The cameras make our turret's ball heavy at the front. Please design a counterweight that brings it back into balance about its tilt axis.

The seat is a flat boss, 24 mm across, inside the ball's rear skin. It has an M4 threaded insert in its middle and faces the ball's centre, 113 mm away. Measured square to the tilt axis, a mass 10 mm above the seat acts at a radius of 93 mm. The ball needs about 28 kg mm there. Two steel washers on top do the fine trim, under the same screw.

The free room above the seat is 52 mm across and 24 mm deep, before washers and screw head.

In a hard landing everything weighs double. It is dry inside, but nobody will look at this part for years. Twenty a year.

The moment gives the mass: 28 / 93 = 0.30 kg. The room is short, so density matters. Brass at 8.5 g/cm³ fits easily, turns quickly and needs no coating to stay clean beside the cameras. Aluminium would need three times the volume, and the room doesn't hold that.

A disc 48 mm across and 20 mm high weighs 305 g. That gives 28.4 kg mm and leaves 2 mm all round inside the free space. Wide and low is better than tall, because mass close to the skin acts at a longer radius.

One 4.5 mm hole through the middle takes the M4 screw, which also clamps the trim washers. Even doubled, the weight pulls with only 6 N, so one screw is enough. It must be set in the insert with medium-strength threadlocker, because flight shakes it and nobody will see it work loose. The outer edges have 0.5 mm chamfers, to spare cables and fingers. It is turned from bar and parted off.

CAD program (CadQuery, mm):

```python
"""Ball weight."""

import cadquery as cq

BALL_WEIGHT = (48, 20)

d, high = BALL_WEIGHT

result = (
    cq.Workplane("XY")
    .circle(d / 2)
    .extrude(high)
    .edges("%CIRCLE")
    .chamfer(0.5)
    .faces(">Z")
    .workplane()
    .hole(4.5)
)
```
